Background: on a robot's shoulder shaft, a seal must keep the gear's grease from running down into the arm. It can't run on the shaft itself, so it needs a running surface that can be replaced.

Requirements, with heights from the arm's top face:
- Fits over a 30 mm shaft and turns with it.
- Fills the space from the arm's face to the upper bearing's inner ring, 30 mm above.
- Seal lip for a 35 mm diameter, somewhere between 14 and 21 mm up; it rubs over the same 200° at up to 34 mm/s.
- The seal sits in the gear's housing, which is lowered over the sleeve's upper end, the seal's back first.
- The shaft's end screw squeezes the whole stack with up to about 15 kN.
- Grease must not creep along the shaft either; a 30 × 1.5 mm O-ring is available.
- 1,200 a year.

The lip rubs one narrow band back and forth for the life of the robot, so I choose C45, hardened and then ground on the outside to 35 mm. The bore is ground too, to 30.05 mm, so that the sleeve slides on and stays true to the shaft.

Its length is the 30 mm between arm and bearing. In the upper end I turn a recess 32.3 mm across and 2 mm deep. The O-ring has 1.16 mm there between shaft and wall, which squeezes its 1.5 mm cord by nearly a quarter and shuts the way along the shaft.

The seal's lip has to slip over the upper end. A 0.3 mm chamfer there would be too small and sharp for it and could cut it, so the outer edge has a polished radius of 0.6 mm.

The recess leaves a thin rim against the bearing, and that is the weakest place. After the 0.6 mm radius it has 78 mm², so 15 kN gives 193 MPa, which hardened C45 bears easily.

The part in build123d (millimetres):

```python
"""Shoulder sleeve."""

from build123d import *

FLANGE_Z = (527, 547)
UPPER_BEARING = (30, 55, 17)
UPPER_BEARING_Z = 3
SEAL = (35, 52, 7)
SLEEVE_RING_SEAT = (32.3, 2)
SLEEVE_LEAD_R = 0.6  # polished, since the seal's lip slips over it
ARM_Z = (370, 520)
UP = (Align.CENTER, Align.CENTER, Align.MIN)
CUT = Mode.SUBTRACT


def round_bar(d, z0, z1, at=(0, 0), mode=Mode.ADD):
    with Locations((*at, z0)):
        Cylinder(d / 2, z1 - z0, align=UP, mode=mode)


def sleeve(bore, d, length, edge=0.3):
    """A plain ring with its lower edges broken."""
    with BuildPart() as ring:
        Cylinder(d / 2, length, align=UP)
        Hole(bore / 2)
        chamfer(ring.edges().filter_by(GeomType.CIRCLE).group_by(Axis.Z)[0], edge)
    return ring.part


length = FLANGE_Z[1] + UPPER_BEARING_Z - ARM_Z[1]

with BuildPart() as ring:
    add(sleeve(UPPER_BEARING[0] + 0.05, SEAL[0], length))
    round_bar(SLEEVE_RING_SEAT[0], length - SLEEVE_RING_SEAT[1], length, mode=CUT)
    fillet(ring.edges().filter_by(GeomType.CIRCLE).group_by(Axis.Z)[-1].sort_by(SortBy.RADIUS)[-1], SLEEVE_LEAD_R)

result = ring.part
```
